Each leg of a cargo drone needs a root under the belly plate. Take as datum the point where the leg's axis meets the plate's underside; x points outward from the craft's centre.

- The leg is a carbon tube, 32 mm across, leaning outward by 21 degrees. Its upper end sits 17 mm down the axis, and its foot ends at 490 mm.
- Four M5 bolts come down through the plate at x = -3 and -41, y = ±20, and reach 9 mm below it. A 6 mm dowel at x = -22 reaches 6 mm.
- Two clamp bands, 42.1 mm in bore and 6 mm wide, end 41 and 75 mm down the axis.
- Three M5 screws, 63 mm down, enter holes in the tube's outer side and both flanks.

A hard landing pushes the foot up with 1,118 N. Propeller tips pass at x = 72, 80 mm below the plate. Mud and rain; 240 a year.

The foot's push bends the socket outward, so the tube needs a long grip and the bolts a long base. I mill it from a block of 6061, with the top face cut at 21 degrees so that it seats flat on the plate.

The body is 50 mm wide with a tail 50 mm inward, which carries the rear pair of bolts. Below 35 mm it becomes a round neck, 42 mm across with a 32.1 mm bore, ending at 77 mm. That gives the tube 60 mm of grip. At the neck's shoulder the moment is 1,118 x 0.163 = 182 N m, and over 4,792 mm³ that is about 40 MPa.

A 2 mm slit lets the bands close the neck on the tube. It lies on the inner side, clear of the three screws, and runs on past the upper band so that both bands can work. A 63 mm saw cuts it. The bolt threads are 11 mm deep, for bolts that reach 9.

The model, in FreeCAD:

```python
"""Leg socket. The leg leaves along -z."""

import FreeCAD as App
import Part
from FreeCAD import Vector
from math import cos, radians, sin, sqrt


def face(at, out):
    """A place on a face, with its z pointing out of the metal."""
    return App.Placement(at, App.Rotation(Vector(0, 0, 1), out))


def around(radius, angles, z=0):
    return [Vector(radius * cos(radians(a)), radius * sin(radians(a)), z) for a in angles]


def radial(radius, angles, z):
    return [face(at, Vector(at.x, at.y, 0)) for at in around(radius, angles, z)]


PITCH = {3: 0.5, 4: 0.7, 5: 0.8, 6: 1.0, 12: 1.0}  # M12 is the fine thread of panel fittings
TAP_DRILL = {3: 2.5, 4: 3.3, 5: 4.2, 6: 5.0, 12: 11.0}
RUN_OUT = 3  # pitches of drilled hole under a blind thread
LEAD_IN = 0.5
LEG_SPLAY = 21
LEG_R = 239
SOCKET_W, SOCKET_TAIL, SOCKET_CORNER, SOCKET_SHOULDER, SOCKET_END = 50, 50, 6, 35, 77
SOCKET_NECK_D, SOCKET_BORE, SOCKET_FLOOR = 42, 32.1, 17
SOCKET_SLIT, SLIT_SAW_D, SLIT_SAW_AT = 2, 63, (-33, -47)  # the slit runs on past the upper band
LEG_SCREWS = radial(SOCKET_NECK_D / 2, (-90, 0, 90), -63)
ROOT_R = 248
BLOCK_SCREW_X = -31
BLOCK_BOLTS = [(x, y) for x in (-12, -50) for y in (-20, 20)]
DOWEL_HOLE = 6.1


def drill(shape, places, d, depth, above=1):
    for place in places:
        hole = Part.makeCylinder(d / 2, depth + above, Vector(0, 0, -depth))
        shape = shape.cut(hole.transformed(place.toMatrix()))
    return shape


def tap_blind(shape, places, size, depth):
    shape = drill(shape, places, size, depth)
    return drill(shape, places, TAP_DRILL[size], depth + RUN_OUT * PITCH[size])


SOCKET_TOP = App.Placement(Vector(0, 0, 0), App.Rotation(Vector(0, 1, 0), LEG_SPLAY))
NO_TURN = App.Rotation()
SOCKET_TAPS = [SOCKET_TOP * App.Placement(Vector(ROOT_R + x - LEG_R, y, 0), NO_TURN) for x, y in BLOCK_BOLTS]
SOCKET_THREAD = 11
SOCKET_DOWEL = [SOCKET_TOP * App.Placement(Vector(ROOT_R + BLOCK_SCREW_X - LEG_R, 0, 0), NO_TURN)]
SOCKET_DOWEL_DEPTH = 7


def socket_plan(z):
    r = SOCKET_W / 2
    c = SOCKET_CORNER
    tail = -SOCKET_TAIL
    m = c * (1 - sqrt(0.5))  # from the sharp corner to the middle of its round
    return Part.Face(Part.Wire([
        Part.LineSegment(Vector(tail + c, -r, z), Vector(0, -r, z)).toShape(),
        Part.Arc(Vector(0, -r, z), Vector(r, 0, z), Vector(0, r, z)).toShape(),
        Part.LineSegment(Vector(0, r, z), Vector(tail + c, r, z)).toShape(),
        Part.Arc(Vector(tail + c, r, z), Vector(tail + m, r - m, z), Vector(tail, r - c, z)).toShape(),
        Part.LineSegment(Vector(tail, r - c, z), Vector(tail, c - r, z)).toShape(),
        Part.Arc(Vector(tail, c - r, z), Vector(tail + m, m - r, z), Vector(tail + c, -r, z)).toShape(),
    ]))


def saw_slit():
    x, z = SLIT_SAW_AT
    r = SLIT_SAW_D / 2
    y = -SOCKET_SLIT / 2
    low = z - SLIT_SAW_D  # well below the end of the neck
    profile = Part.Face(Part.Wire([
        Part.LineSegment(Vector(x - r, y, low), Vector(x - r, y, z)).toShape(),
        Part.Arc(Vector(x - r, y, z), Vector(x, y, z + r), Vector(x + r, y, z)).toShape(),
        Part.LineSegment(Vector(x + r, y, z), Vector(x + r, y, low)).toShape(),
        Part.LineSegment(Vector(x + r, y, low), Vector(x - r, y, low)).toShape(),
    ]))
    return profile.extrude(Vector(0, SOCKET_SLIT, 0))


# block, cut off along the splayed top
part = socket_plan(-SOCKET_SHOULDER).extrude(Vector(0, 0, 2 * SOCKET_SHOULDER))
waste = Part.makeBox(200, 200, 100, Vector(-100, -100, 0))
part = part.cut(waste.transformed(SOCKET_TOP.toMatrix()))

# neck
neck = Part.makeCylinder(SOCKET_NECK_D / 2, SOCKET_END - SOCKET_SHOULDER, Vector(0, 0, -SOCKET_END))
part = part.fuse(neck).removeSplitter()

# bore and its lead-in
part = part.cut(Part.makeCylinder(SOCKET_BORE / 2, SOCKET_END - SOCKET_FLOOR, Vector(0, 0, -SOCKET_END)))
part = part.cut(Part.makeCone(SOCKET_BORE / 2 + LEAD_IN, SOCKET_BORE / 2, LEAD_IN, Vector(0, 0, -SOCKET_END)))

part = part.cut(saw_slit())
part = tap_blind(part, SOCKET_TAPS, 5, SOCKET_THREAD)
part = drill(part, SOCKET_DOWEL, DOWEL_HOLE, SOCKET_DOWEL_DEPTH)
part = drill(part, LEG_SCREWS, 5, 8)

result = part.removeSplitter()
Part.show(result)
```
